This finger trigger frees a pipette's magnetically held plunger by lifting its nylon button about 1.2 mm against 13 N, friction in the plunger's guides included, with 15 N at most at the finger, and must survive 21 N. It hinges in a frame pocket 5.4 mm wide, whose floor is height 0 and whose back is 7.6 mm from the plunger's axis, and fills a handle opening 15.4 mm wide, 2.2 to 23.9 mm high, in a wall of 10.4 mm inner radius. The held button's 35° cone widens from 2.6 mm radius at 22.2 mm to 5.7 mm at 24.4 mm, behind a slotted lock ring of 8.3 mm radius that must stop against the trigger 2.5 mm either side of centre, even at rest; a return spring, 3.2 mm inside, seats 10.5 mm up and 8.5 mm from the axis on the frame, whose round socket behind the trigger has 8.7 mm radius up to 14.5 mm high, and 20,000 triggers a year are wiped with ethanol.

A nose at the top wedges under the button's cone. The trigger swings 11°, which moves the nose about 4.3 mm: the first part closes the gap that lets the button pass at rest, and the remainder lifts it 1.25 mm. The nose is 5 mm wide to stop the lock ring, and 2.7 mm deep at its root, where 13 N × 6.2 mm / 6.1 mm³ gives 13 MPa.

There is no hinge pin. A 2 mm round knuckle sits in the frame's pocket, and a 0.6 mm barb on the nose catches inside the handle above the opening.

A peg centres the spring and ends the swing on the frame. A 21 N squeeze at the top edge loads it with 21 × 25 / 9.6 = 55 N, or 14 MPa on 4 mm².

Acetal slides easily on the nylon cone and stands ethanol. It is moulded with 1.4 mm walls, and the hollow's core forms the peg.

The model, in FreeCAD:

```python
"""Trigger, drawn at rest. Z is the plunger's axis and the finger is at -X; the pocket's floor, height 0 in the brief, is at Z = 69.48."""

import FreeCAD as App
import Part
from FreeCAD import Vector

SOCKET_R = 8.7
PIVOT_X, PIVOT_Z, TRIGGER_SWING, NOSE_W = -8.7, 70.5, 11, 5
CHEEK_X, BARB_X, NOSE_X = 2.4, 3, 5.5  # from the pivot, once pressed, when the nose has lifted the button 1.25
TRIGGER_W, SILL_Z, TRIGGER_TOP = 15, 71.7, 93.3
TRIGGER_ROWS = [(72, -12.7, -9.9), (76, -15.4, -11.5), (81, -17.6, -13.3), (87, -20.1, -15.3), (93.5, -23.6, -18.2)]  # height, crown, side crease
PEG_Z, PEG_ROOT, PEG_SEAT = 80, -15.1, -8.5


def trigger_section(z, crown, crease, wall):
    w, back = TRIGGER_W / 2 - wall, -4 + wall
    start, end = Vector(crease + wall / 2, 0.3 - w, z), Vector(crease + wall / 2, w - 0.3, z)
    arc = Part.Arc(start, Vector(crown + wall, 0, z), end).toShape()
    sides = Part.makePolygon([end, Vector(back, w, z), Vector(back, -w, z), start])
    return Part.Wire([arc] + sides.Edges)


def trigger_loft(wall):
    return Part.makeLoft([trigger_section(*row, wall) for row in TRIGGER_ROWS], True, False, False, 8)


pressed = App.Placement(Vector(PIVOT_X, 0, PIVOT_Z), App.Rotation(Vector(0, 1, 0), -TRIGGER_SWING))  # upright once the trigger is pressed home
top = TRIGGER_TOP - PIVOT_Z - 0.1


def pressed_block(x, z):
    """Block that ends at x and z from the pivot, in the pressed frame."""
    return Part.makeBox(60, 60, 60, Vector(x - 60, -30, z - 60)).transformed(pressed.toMatrix())


hollow = trigger_loft(1.4).common(pressed_block(30, top - 1.5))
hollow = hollow.common(Part.makeBox(60, 60, 60, Vector(-40, -30, SILL_Z + 1.8)))
hollow = hollow.cut(Part.makeCylinder(2.2, 4, Vector(PEG_ROOT - 4, 0, PEG_Z), Vector(1, 0, 0)))

trigger = trigger_loft(0).common(pressed_block(CHEEK_X, top))
trigger = trigger.cut(hollow)
socket = Part.makeCylinder(SOCKET_R + 0.25, 60, Vector(-PIVOT_X, 0, -30))
trigger = trigger.cut(socket.transformed(pressed.toMatrix()))

# knuckle, and nose with its stop shoulder
y = -NOSE_W / 2
knuckle = Part.makeCylinder(1, NOSE_W, Vector(0, y, 0), Vector(0, 1, 0))
neck_points = [(-0.7, 0), (0.8, 0), (0.8, 2.75), (-0.85, 3), (-0.7, 0)]
neck = Part.Face(Part.makePolygon([Vector(x, y, z) for x, z in neck_points])).extrude(Vector(0, NOSE_W, 0))
nose_points = [(NOSE_X, top), (BARB_X + 0.13, top + 0.6), (BARB_X, top), (-8, top), (-8, top - 1.4), (-0.3, top - 2.7), (NOSE_X, top - 1.5)]
nose_line = Part.makePolygon([Vector(x, y, z) for x, z in nose_points])
nose_tip = Part.Arc(Vector(NOSE_X, y, top - 1.5), Vector(NOSE_X + 0.75, y, top - 0.75), Vector(NOSE_X, y, top)).toShape()
nose = Part.Face(Part.Wire(nose_line.Edges + [nose_tip])).extrude(Vector(0, NOSE_W, 0))

# the spring's peg, which ends the swing
peg = Part.makeCone(1.4, 1, 7, Vector(PEG_ROOT, 0, PEG_Z), Vector(1, 0, 0))
peg = peg.common(pressed_block(PEG_SEAT - PIVOT_X, 30))

trigger = trigger.fuse([shape.transformed(pressed.toMatrix()) for shape in (knuckle, neck, nose)] + [peg])

result = trigger.removeSplitter()
Part.show(result)
```
